Dust on a camera window has to be wiped off by a small arm on a 3 mm motor shaft with a flat, which gives at most 0.12 N m. The round view opening is 46 mm across with its centre 41 mm from the shaft; the arm carries a rubber blade 40 mm long, 7 mm high and 0.5 mm thick on its side, and runs 3 mm above the glass. It parks 65° from the housing's vertical middle line, where the housing's edge is 56 mm sideways from the shaft and nothing may stick out, and there a switch 50 mm from the shaft must sense a 3 x 4 mm magnet in the arm; 200 a year, indoors.

Parking decides the length. At 65° from vertical a 60 mm arm reaches 55 mm sideways and stays inside the housing's edge. Reaching the far side of the opening would take more than 64 mm, and that would stick out. I accept that the blade, ending 56 mm from the shaft, leaves a crescent up to 8 mm deep unwiped.

The arm is laser-cut from 4.76 mm 6061 plate. That thickness gives the blade a bonding face almost 4 mm high, with 3 mm of lip free below it to bend on the glass. It also holds the 4 mm magnet, in a 3.1 mm hole at 50 mm.

Round the shaft the arm is 10 mm wide, so that an M2 set screw has thread to bear on the flat. Beyond that it narrows to 5 mm. Even the motor's full 0.12 N m bends this section with only 6 MPa. The bore is reamed and the screw hole tapped in a jig. The magnet's hole is drilled there too and left out of the laser's outline: its walls are only 0.95 mm thick, and the laser could melt them.

The model, in FreeCAD:

```python
"""Wiper arm."""

import math
import FreeCAD as App
import Part
from FreeCAD import Vector

THIN_PLATE = 4.76
WIPER_L = 60
MAGNET = (3, 4)
MAGNET_R = 50
UP = Vector(0, 0, 1)
LEFT = Vector(0, 1, 0)


def outline(corners):
    """A polygon; a corner's third number is its radius."""
    points = [Vector(x, y, 0) for x, y, radius in corners]
    arcs = []
    for i, (x, y, radius) in enumerate(corners):
        corner = points[i]
        back = (points[i - 1] - corner).normalize()
        ahead = (points(i + 1) if False else points[(i + 1) % len(points)]) - corner
        ahead.normalize()
        inward = (back + ahead).normalize()
        half = back.getAngle(ahead) / 2
        reach = radius / math.tan(half)
        middle = corner + inward * (radius / math.sin(half) - radius)
        arcs.append((corner + back * reach, middle, corner + ahead * reach))
    edges = []
    for i, (start, middle, end) in enumerate(arcs):
        edges.append(Part.LineSegment(arcs[i - 1][2], start).toShape())
        edges.append(Part.Arc(start, middle, end).toShape())
    return Part.Face(Part.Wire(edges))


def drilled(shape, diameter, place, depth, out=UP):
    return shape.cut(Part.makeCylinder(diameter / 2, depth, place - out * depth, out))


WIPER_T = THIN_PLATE
WIPER_SET = Vector(0, 5, WIPER_T / 2)


def make_wiper_arm():
    arm = outline([(-5, -5, 4), (7, -5, 3), (12, -2.5, 6), (WIPER_L, -2.5, 2), (WIPER_L, 2.5, 2), (12, 2.5, 6), (7, 5, 3), (-5, 5, 4)]).extrude(UP * WIPER_T)
    arm = drilled(arm, 3, Vector(0, 0, WIPER_T), WIPER_T)
    arm = drilled(arm, 2, WIPER_SET, 5, LEFT)
    arm = drilled(arm, MAGNET[0] + 0.1, Vector(MAGNET_R, 0, WIPER_T), WIPER_T)
    return arm


result = make_wiper_arm()
Part.show(result)
```
